A two-bladed folding propeller has its blades pivoted 12.5 mm either side of the rotor's axis, each on a bush 5.85 mm across, and this part closes the pivots from above. An M3 screw comes up through each bush from the hub, 5 mm below, and has to be held here. Under the part lie low-friction washers 12 mm across, on blade roots 15 mm across. Two button-head screws 5.7 mm across, which fix the hub to the motor, sit 6.5 mm from the axis at right angles to the blades and must come out upwards with this part in place. At 15,500 rpm each blade pulls outwards with about 590 N, half of it taken here. Dust and damp grass are usual; 20,000 a year.

The cap ties the upper ends of the two screws together, so each blade is held on both sides and not on a cantilever. The pulls of the two blades balance through its middle.

Round each pivot the cap has a radius of 8 mm, which covers the 12 mm washer. Between them it narrows to 5 mm, so the hub screws can be reached and lifted out past it. That waist is 5 x 3 mm and carries 295 N at 20 MPa.

The outline is flat and the same all through, so at 20,000 a year I blank it from 3 mm 6061-T6 strip. The two holes are then drilled and tapped M3 in a jig, 25 mm apart. Threads in the cap save loose nuts on a spinning part. The ends run out to a rounded point. Tumbling breaks the edges before anodising.

The part in CadQuery (millimetres):

```python
"""Hub cap."""

import math
import cadquery as cq

HUB_T = 3
HUB_R = 8
BLADE_X = 12.5
CAP_NOSE_R = 4.5
SIDES = (1, -1)


def polar(r, angle):
    return r * math.cos(math.radians(angle)), r * math.sin(math.radians(angle))


def pair(x, *rest):
    return [(side * x, *rest) for side in SIDES]


# round hub, drawn out to a rounded nose
hub = (
    cq.Workplane("XY")
    .moveTo(*polar(HUB_R, -45))
    .lineTo(HUB_R * math.sqrt(2), 0)
    .lineTo(*polar(HUB_R, 45))
    .threePointArc((-HUB_R, 0), polar(HUB_R, -45))
    .close()
    .extrude(HUB_T)
    .edges("|Z")
    .edges(">X")
    .fillet(CAP_NOSE_R)
    .translate((BLADE_X, 0, 0))
)

cap = (
    cq.Workplane("XY")
    .rect(2 * BLADE_X, 5)
    .extrude(HUB_T)
    .union(hub)
    .union(hub.mirror("YZ"))
    .edges("|Z")
    .filter(lambda e: abs(abs(e.Center().y) - 2.5) < 0.01)
    .fillet(2.2)
)
cap = (
    cap.faces(">Z")
    .workplane(origin=(0, 0, 0))
    .pushPoints(pair(BLADE_X, 0))
    .hole(3)  # tapped M3
)

result = cap
```
